Gloved users lift the clear hood of a laboratory shaker by a bar across its front. Design the bar; its posts exist.

- Two round posts, 9.8 mm in diameter, stand 250 mm apart. Their ends lie 25.5 mm from the hood's face, and the bar must be located sideways on them.
- An M4 screw comes through each post and projects 5.7 mm beyond its end.
- The hood is 455 mm wide, and the bar must stay within it.
- Load: 100 N, pulled at the middle by one hand.
- It is wiped daily with detergent and 70% ethanol, and touched all the time, so no coating that can wear through.
- 1,500 a year.

Daily ethanol and bare-metal contact point to stainless steel, and grade 303 drills and taps easily. A round bar needs no shaping along its length, so it is sawn from bright stock, faced, and polished.

I choose 14 mm diameter. Pulled at the middle between posts 250 mm apart, it sees 100 × 250 / 4 = 6,250 N mm, or 23 MPa, and bends by 0.09 mm, so grip settles the size rather than strength or stiffness. It leaves 23 mm for fingers behind it. The length is 311 mm, and the ends have 1 mm chamfers so that they don't catch gloves.

Each post sits in a flat-bottomed 10 mm pocket, sunk 2.5 mm into the bar. The pocket gives the post a square seat on a round surface and locates it sideways, so the screw only has to pull. The M4 holes go 8.5 mm deeper, which is more than the screw needs, and stay blind so the front is unbroken.

The model, in FreeCAD:

```python
"""Handle. The origin is the bar's centre; x runs along the bar and z points to the hood, whose face lies at z = 30."""

import FreeCAD as App
import Part
from FreeCAD import Vector

HANDS = (-1, 1)
DOWN = Vector(0, 0, -1)
HANDLE = 14
HANDLE_LONG = 311
HANDLE_X = 125
HANDLE_POST = 10
HANDLE_SEAT = 4.5
HANDLE_TAP = 8.5


def holes(shape, places, d, depth, point=False):
    """Holes from each place inward."""
    for place in places:
        drill = Part.makeCylinder(d / 2, depth, place, DOWN)
        if point:
            tip = Part.makeCone(d / 2, 0, 0.3 * d, place + DOWN * depth, DOWN)
            drill = drill.fuse(tip)
        shape = shape.cut(drill)
    return shape


handle = Part.makeCylinder(HANDLE / 2, HANDLE_LONG, Vector(-HANDLE_LONG / 2, 0, 0), Vector(1, 0, 0))
handle = handle.makeChamfer(1, [e for e in handle.Edges if isinstance(e.Curve, Part.Circle)])
# The post holes start clear above the bar
handle = holes(handle, [Vector(s * HANDLE_X, 0, HANDLE) for s in HANDS], HANDLE_POST, HANDLE - HANDLE_SEAT)
handle = holes(handle, [Vector(s * HANDLE_X, 0, HANDLE_SEAT) for s in HANDS], 4, HANDLE_TAP, point=True)

result = handle
Part.show(result)
```
